The outer skin of an indoor robot's base. Heights are from the floor, lengths from the robot's middle.

- Outline 650 x 450 mm, corner radius 65 mm, as the deck above.
- A scanner looks out above 240 mm. Below, the skin overlaps a rim that ends at 70 mm. In the middle of each long side a scallop takes the rim down to 40 mm, and the wheel's hub shows there.
- Four M4 standoffs, 447 mm across their faces, at ±137 mm, 90 mm high.
- Corner lights: noses 17.4 mm high, centred at 175 mm, running 28 mm past each corner's arc to the centre of an 8.7 mm radius end; pushed in diagonally from inside.
- Front: recess 170 x 86 mm, centred at 155 mm.
- Rear: insulator spigot 124 x 84 mm, centred at 141 mm, with M4 screws on 150 x 70 and 59 x 102 mm.
- Right side, behind the middle: a 19 mm button at 135 mm, 205 high; keyed 22 mm devices at 185 mm, 192 high, and 195 mm, 128 high.
- 120 a year.

A closed band with four equal corners can be made from one strip. It is laser cut flat from 1.5 mm DC01 with every opening in it, rolled at the corners and butt welded. That needs no forming tool of its own, which suits 120 a year. The seam lies at the middle of the right side, 125 mm from the nearest opening, and the band is powder coated after welding.

The band runs from 58 to 240 mm, so it covers the rim's top by 12 mm and stops below the scanner's view. Only at the two scallops does it leave a gap, up to 18 mm high, in front of the hubs.

The light slots are 18 mm high and run 30 mm past the arc to the centre of a 9 mm radius. That leaves about 2 mm beyond each nose, which a lens needs to enter diagonally.

At the rear, eight holes take pressed-in M4 nuts, because 1.5 mm of sheet holds only two turns of thread. The holes for the two 22 mm devices have keyways, so that a turned knob or plug cannot twist them.

CAD program (build123d, mm):

```python
"""Skirt. Its origin lies on the floor."""

from build123d import *

LENGTH = 650
WIDTH = 450
CORNER_R = 65
SKIRT_Z0, SKIRT_Z1, SKIRT_T = 58, 240, 1.5
SKIRT_SCREW_X, SKIRT_SCREW_Z = 137, 90
SEAM = 0.2  # gap at a welded seam
NICHE_W, NICHE_H, NICHE_Z = 170, 86, 155
NICHE_DEPTH = 32
LIGHT_Z, LIGHT_H, LIGHT_LEG = 175, 18, 30  # the leg runs from the corner's arc to the centre of the round end
PLATE_Z = 141
PLATE_SPIGOT = (124, 84)
PLATE_SPIGOT_R = 8
PLATE_SCREWS = ((150, 70), (59, 102))
BUTTON_AT, SWITCH_AT, SOCKET_AT = (135, 205), (185, 192), (195, 128)
BUTTON_D = 19
SWITCH_D = 22
SOCKET_D = 22
PANEL_PLAY, PANEL_KEYWAY = 0.3, {16: (1.7, 17.9), 22: (3.2, 24.1)}  # IEC 60947-5-1: the keyway's width, and the size over hole and keyway
PASS = {3: 3.4, 4: 4.5, 5: 5.5, 6: 6.6, 8: 9, 10: 11, 12: 13.5}
CLINCH_HOLE = {4: 5.4, 5: 6.4, 6: 8.7, 8: 10.5}
FRONT = (-1, 0, 0)
REAR = (1, 0, 0)
LEFT = (0, -1, 0)
RIGHT = (0, 1, 0)
SIDES = (-1, 1)
CUT = Mode.SUBTRACT


def facing(point, way):
    """A place whose z points along way."""
    return Plane(point, x_dir=RIGHT if way[0] else REAR, z_dir=way).location


def grid(dx, dy, x=0, y=0):
    return [(x + i * dx / 2, y + j * dy / 2) for i in SIDES for j in SIDES]


def slab(x0, x1, y0, y1, z0, z1, mode=Mode.ADD):
    with Locations(((x0 + x1) / 2, (y0 + y1) / 2, (z0 + z1) / 2)):
        Box(abs(x1 - x0), abs(y1 - y0), abs(z1 - z0), mode=mode)


def disc(d, z0, z1, mode=Mode.ADD):
    with Locations((0, 0, (z0 + z1) / 2)):
        Cylinder(d / 2, abs(z1 - z0), mode=mode)


def holes(places, d, depth):
    with Locations(*places):
        disc(d, 0, -depth, CUT)


def panel_key(d, play, z0, z1, mode=Mode.ADD):
    """The key that keeps a panel device from turning, or its way in the panel."""
    if d in PANEL_KEYWAY:
        width, overall = PANEL_KEYWAY[d]
        slab((play - width) / 2, (width - play) / 2, d / 2 - 1, overall - (d + PANEL_PLAY) / 2 - play, z0, z1, mode)


def panel_holes(places, d, t):
    with Locations(*places):
        disc(d + PANEL_PLAY, 0, -t, CUT)
        panel_key(d, 0, 0, -t, CUT)


def rounded(length, width, radius, at=(0, 0)):
    with BuildSketch() as outline:
        with Locations(at):
            RectangleRounded(length, width, radius)
    return outline.sketch


def band(inset, t):
    """The section of a sheet rolled round the body's outline, with its seam on the right side."""
    with BuildSketch() as section:
        RectangleRounded(LENGTH - 2 * inset, WIDTH - 2 * inset, CORNER_R - inset)
        RectangleRounded(LENGTH - 2 * (inset + t), WIDTH - 2 * (inset + t), CORNER_R - inset - t, mode=CUT)
        with Locations((0, WIDTH / 2 - inset)):
            Rectangle(SEAM, 4 * t, mode=CUT)
    return section.sketch


CORNERS = [Pos(i * (LENGTH / 2 - CORNER_R), j * (WIDTH / 2 - CORNER_R), LIGHT_Z) * Rot(Z=turn) for i, j, turn in ((-1, -1, 180), (1, -1, 270), (-1, 1, 90), (1, 1, 0))]
PLATE_SCREW_AT = [p for pattern in PLATE_SCREWS for p in grid(*pattern)]
SKIRT_SCREW_AT = [facing((x, y, SKIRT_SCREW_Z), (0, y, 0)) for x, y in grid(2 * SKIRT_SCREW_X, WIDTH)]
DOCK = facing((LENGTH / 2, 0, PLATE_Z), REAR)
NICHE = Plane((SKIRT_T + NICHE_DEPTH - LENGTH / 2, 0, NICHE_Z), x_dir=LEFT, z_dir=FRONT).location
BUTTON, SWITCH, SOCKET = (facing((x, WIDTH / 2, z), RIGHT) for x, z in (BUTTON_AT, SWITCH_AT, SOCKET_AT))

with BuildPart() as skirt:
    extrude(Plane.XY.offset(SKIRT_Z0) * band(0, SKIRT_T), amount=SKIRT_Z1 - SKIRT_Z0)
    with Locations(*CORNERS):  # light slots
        slab(-LIGHT_LEG, CORNER_R + 1, -LIGHT_LEG, CORNER_R + 1, -LIGHT_H / 2, LIGHT_H / 2, CUT)
        holes([facing((CORNER_R, -LIGHT_LEG, 0), REAR), facing((-LIGHT_LEG, CORNER_R, 0), RIGHT)], LIGHT_H, SKIRT_T)
    extrude(NICHE * rounded(NICHE_W, NICHE_H, 2), amount=NICHE_DEPTH + SKIRT_T, mode=CUT)
    extrude(DOCK * rounded(PLATE_SPIGOT[0] + 0.6, PLATE_SPIGOT[1] + 0.6, PLATE_SPIGOT_R), amount=-SKIRT_T, mode=CUT)
    holes([DOCK * Pos(p) for p in PLATE_SCREW_AT], CLINCH_HOLE[4], SKIRT_T)
    holes(SKIRT_SCREW_AT, PASS[4], SKIRT_T)
    for place, d in ((BUTTON, BUTTON_D), (SWITCH, SWITCH_D), (SOCKET, SOCKET_D)):
        panel_holes([place], d, SKIRT_T)

result = skirt.part
```
